Four flat quadcopter arms need a cover plate that clamps their inner ends down onto the plate below. The requirements, measured from the frame's centre:

- The arms lie on the diagonals. Each has M3 screws 54.5 and 73.5 mm out, 11 mm to either side of the diagonal.
- A post 6 mm in diameter stands on each of the eight inner screw positions and needs a full seat.
- Under full thrust each arm pushes up with about 86 N at its outer pair of screws.
- Circuit boards stand in the middle and rise through this plate. They need a square opening of at least 70 mm, with sides parallel to the frame's.
- A driver must also reach screws at X ±28, Y ±23 through that opening.
- Low mass, outdoor use.
- One per frame, 2,000 frames a year.

Clamping the arms asks for a closed ring, and the boards ask for a hole in its middle. I rout the ring from 2 mm carbon-epoxy plate: a 134 mm square with its corners cut by 22 mm and an 80 mm window, leaving sides 27 mm wide.

The posts limit the window. At 80 mm the inner screws' centres lie 6.3 mm from its edge, so a 6 mm post stands wholly on the plate. A 90 mm window would break into the screw holes.

A 4.4 mm slot runs out from each window corner to 69.5 mm from the centre. It removes the sharp inside corner, which a round cutter can't make, and leaves 9.7 mm of plate beyond its end. Two 5.5 mm holes and four 13 × 3 mm slots lie along two opposite sides. The outer screws' centres are 5.7 mm from the cut corners.

The model, in OpenSCAD:

```openscad
// Upper plate.

$fn = 96;

M3_CLEAR = 3.2;
ARM_ANGLES = [45, 135, 225, 315];
POST_R = 54.5;
BOLT_R = 73.5;
BOLT_PITCH = 22;
PLATE_W = 134;
PLATE_CUT = 22;
PLATE_T = 2;
PLATE_ROUND = 2;
WINDOW_W = 80;
CORNER_SLOT_W = 4.4;
CORNER_SLOT_R = 69.5;
EDGE_X = 59;
EDGE_HOLE = 5.5;
EDGE_SLOT_Y = 15;
EDGE_SLOT_L = 13;
EDGE_SLOT_W = 3;

// Two places across an arm.
module pair(r, pitch) {
    for (y = [-pitch / 2, pitch / 2])
        translate([r, y]) children();
}

// A pair of screws on each of the four arms.
module on_arms(r) {
    for (angle = ARM_ANGLES)
        rotate(angle) pair(r, BOLT_PITCH) children();
}

// A square with its corners cut off.
module octagon(width, cut) {
    offset(r = PLATE_ROUND) offset(delta = -PLATE_ROUND)
        intersection() {
            square(width, center = true);
            rotate(45) square((width - cut) * sqrt(2), center = true);
        }
}

// A slot along x, with its overall length.
module slot(length, width) {
    hull()
        for (side = [-1, 1])
            translate([side * (length - width) / 2, 0]) circle(d = width);
}

linear_extrude(height = PLATE_T)
    difference() {
        octagon(PLATE_W, PLATE_CUT);
        square(WINDOW_W, center = true);
        for (angle = [ARM_ANGLES[0], ARM_ANGLES[1]])
            rotate(angle) slot(2 * CORNER_SLOT_R, CORNER_SLOT_W);
        for (r = [POST_R, BOLT_R])
            on_arms(r) circle(d = M3_CLEAR);
        for (x = [-EDGE_X, EDGE_X]) {
            translate([x, 0]) circle(d = EDGE_HOLE);
            for (y = [-EDGE_SLOT_Y, EDGE_SLOT_Y])
                translate([x, y]) rotate(90) slot(EDGE_SLOT_L, EDGE_SLOT_W);
        }
    }
```
